Each freezer drawer needs a pocket on its flat front wall for a loose card of about 66 x 35 mm, changed from above by a gloved hand and readable with the drawer shut. From the drawer's running surface, the wall reaches up to 48 mm. A swinging wire handle lies across the front, with its bar below 5 mm when it hangs and above 46 mm when it is thrown right up. The ends of its wire stop 36 mm either side of the middle, and this part should keep them from wandering sideways. The rack's front edge is 5.4 mm ahead of the wall. It gets -80 °C, ethanol wipes and autoclaving. Make 7,000 a year.

A plate with three lips folded over holds the card with no loose parts and stays open at the top. I stamp it from 0.6 mm 304 stainless in a progressive die and tumble it, as fingers touch its edges.

At 70 mm wide it leaves 1 mm to each wire end, so the handle can't shift far enough to matter. It is 36 mm high and fits between the bar's two rest positions. Folded, it is 2.4 mm thick, with a 1.2 mm gap for the card.

The lips reach 8.4 mm in from the outer edges. The side lips leave a 53 mm wide view of the card, and the bottom one carries its weight. They are mitred with a small gap, so they don't collide as they fold. The side lips' upper inner corners have a 4 mm radius where the card goes in. Two spot welds, 30 mm apart in the open middle, hold it where electrodes can reach.

The part in CadQuery (millimetres):

```python
"""Label holder. Y points up from its lower edge, which sits 7.5 mm above the drawer's running surface; its back lies on the wall at Z = 0."""

import cadquery as cq

THIN = 0.6
CORNER = 2 * THIN  # outside radius of a bend or hem in the thin sheet
SPOT_D, SPOT_DEPTH = 3, 0.1  # the dent that a spot weld leaves
HOLDER_W = 70
HOLDER_H = 36
HOLDER_SPOTS = 30
HOLDER_SPOT_Z = 21
LIP_R, RELIEF = 4, 0.6
LIP = CORNER + 12 * THIN  # as wide as the die can fold a lip

x, low, leg = HOLDER_W / 2 - CORNER, CORNER + RELIEF, LIP - CORNER

sheet = (
    cq.Workplane("XY")
    .polyline([(0, CORNER), (x - RELIEF, CORNER), (x - RELIEF, low), (x, low), (x, HOLDER_H), (0, HOLDER_H)])
    .close()
    .extrude(THIN)
)
side = (
    cq.Workplane("YZ", origin=(x, 0, 0))
    .moveTo(low, 0)
    .rect(HOLDER_H - low, THIN, centered=False)
    .revolve(180, (0, CORNER), (-1, CORNER))
)
bottom = (
    cq.Workplane("XZ", origin=(0, CORNER, 0))
    .rect(x - RELIEF, THIN, centered=False)
    .revolve(180, (0, CORNER), (-1, CORNER))
)

# Mitred lips that hold the card
lips = cq.Workplane("XY", origin=(0, 0, 2 * CORNER - THIN))
side_lip = (
    lips.polyline([(x, low), (x, HOLDER_H), (x - leg, HOLDER_H), (x - leg, low + leg)])
    .close()
    .extrude(THIN)
    .edges("<X and >Y")
    .fillet(LIP_R)
)
bottom_lip = (
    lips.polyline([(0, CORNER), (x - RELIEF, CORNER), (x - RELIEF - leg, LIP), (0, LIP)])
    .close()
    .extrude(THIN)
)

spot = (
    cq.Workplane("XY", origin=(HOLDER_SPOTS / 2, HOLDER_SPOT_Z, THIN))
    .circle(SPOT_D / 2)
    .extrude(-SPOT_DEPTH)
)

holder = sheet.union(side).union(bottom).union(side_lip).union(bottom_lip).cut(spot)

result = holder.mirror("YZ", union=True)
```
